The pusher motor of a 3 kg foam aeroplane needs a hard seat inside its foam nacelle. This part spreads the motor's load into the foam; it is glued in as the two halves of the nacelle close round it. We build 4,000 aeroplanes a year.

Datum: the motor's shaft axis.
- A metal motor mount lies against the rear face, held by four M3 screws on a 30 mm square. They go into pronged blind nuts from the front, with barrels 4 mm across and 2.8 mm long, and flanges 9 mm across.
- The motor's shaft end, with an 8 mm collar, reaches 3 mm past the rear face.
- Three motor leads pass forward below the shaft, in a bundle up to 13 mm wide.
- Behind the part the nacelle is bored to 50 mm. The part must stay within 60 mm across.
- Loads: about 18 N of thrust, forward, and 0.44 N m of torque, with vibration.

Foam cannot hold screws, so the thrust has to reach it over an area. A 54 mm disc does that: it stands 2 mm proud of the 50 mm bore, so the foam also traps it from behind if the propeller is braked or knocked.

I laser-cut it from 4 mm plywood, which glues well to foam and takes the prongs of the blind nuts. The thickness holds the whole 2.8 mm barrel. The four nut holes are 4 mm across, and at 21.2 mm from the axis their 9 mm flanges still lie inside the disc's edge.

A 12 mm hole in the middle clears the turning collar by 2 mm. The leads get a notch 15 mm wide, through which they are threaded forward when the motor goes in. The disc is round, so the glue has to carry the motor's torque.

CAD program (build123d, mm):

```python
"""Firewall. Z runs aft along the shaft, from the front face at Z = 0; +Y points down, to the leads."""

from build123d import *

THICK_PLY = 4
FIREWALL_D, FIREWALL_PITCH, LEAD_NOTCH = 54, 30, 15
TNUT_BARREL = 4
FIREWALL_HOLES = [(u * FIREWALL_PITCH / 2, v * FIREWALL_PITCH / 2) for u in (1, -1) for v in (1, -1)]

with BuildPart() as wall:
    with BuildSketch():
        Circle(FIREWALL_D / 2)
        Circle(6, mode=Mode.SUBTRACT)
        with Locations(*FIREWALL_HOLES):
            Circle(TNUT_BARREL / 2, mode=Mode.SUBTRACT)
        with Locations((0, FIREWALL_D / 2)):
            RectangleRounded(LEAD_NOTCH, 24, 2, mode=Mode.SUBTRACT)
    extrude(amount=THICK_PLY)

result = wall.part
```
